Lid for the power box of a battery instrument, which is used outdoors to IP64. The box's top is 118 x 74 mm with 3 mm corners. From its middle, M3 threads sit at ±55 and ±33 mm; the screws are M3 x 8 with button heads, in threads 9 mm deep. A foam gasket, 3 mm wide, runs round an opening of 106 x 62 mm. It must be pressed down by 1 mm to the level of the box's top, and pushes back with about 50 kPa.

The lid also carries the main switch, 8 mm to the left of the middle and 12 mm below it. The switch has an M6x0.75 bush that reaches 9 mm up from its body, and a nut 3.2 mm high on top. The lid comes off for a blown fuse. 100 a year.

The gasket needs a flat, stiff cover and the switch a thin one, and plain sheet satisfies both. I take 5052-H32 aluminium, 1.9 mm thick, laser cut and tumbled to take the burr off, then powder coated.

The foam along a long side pushes with 112 × 3 mm × 0.05 MPa = 17 N. Over the 110 mm between screws, half the lid's width bows by about 0.2 mm, so most of the 1 mm squeeze remains.

Under the switch's nut 1.9 mm is little: lid and nut take 5.1 of the bush's 9 mm. The switch's hole is 6.2 mm. That leaves 0.1 mm all round the 6 mm bush, which neither the nut nor the foam seals; left open, it would miss IP64. So I bed the switch's body against the lid's underside in an unbroken ring of neutral-cure silicone before the nut is tightened; the switch then comes off with the lid, and the seal stays whole.

The outline follows the box's top, 118 x 74 mm with 3 mm corners, so no edge stands out to catch. The four screw holes are 3.4 mm. The M3 x 8 screws then reach 6.1 mm into their threads.

The part in CadQuery (millimetres):

```python
"""Power lid."""

import cadquery as cq

SHEET = 1.9
CLEAR = {3: 3.4, 4: 4.5, 5: 5.5, 6: 6.6, 8: 8.5, 10: 11}
POWER_BOX = (118, 74, 42)
POWER_SCREWS = (110, 66)
SWITCH_AT = (-8, -12)
SWITCH_D = 6
POWER_EDGE = 3

result = (
    cq.Workplane("XY")
    .box(*POWER_BOX[:2], SHEET)
    .edges("|Z")
    .fillet(POWER_EDGE)
    .faces(">Z")
    .workplane(origin=(0, 0, 0))
    .rarray(*POWER_SCREWS, 2, 2)
    .hole(CLEAR[3])
    .faces(">Z")
    .workplane(origin=(0, 0, 0))
    .pushPoints([SWITCH_AT])
    .hole(SWITCH_D + 0.2)  # the switch's body is bedded in silicone, which seals its hole
)
```
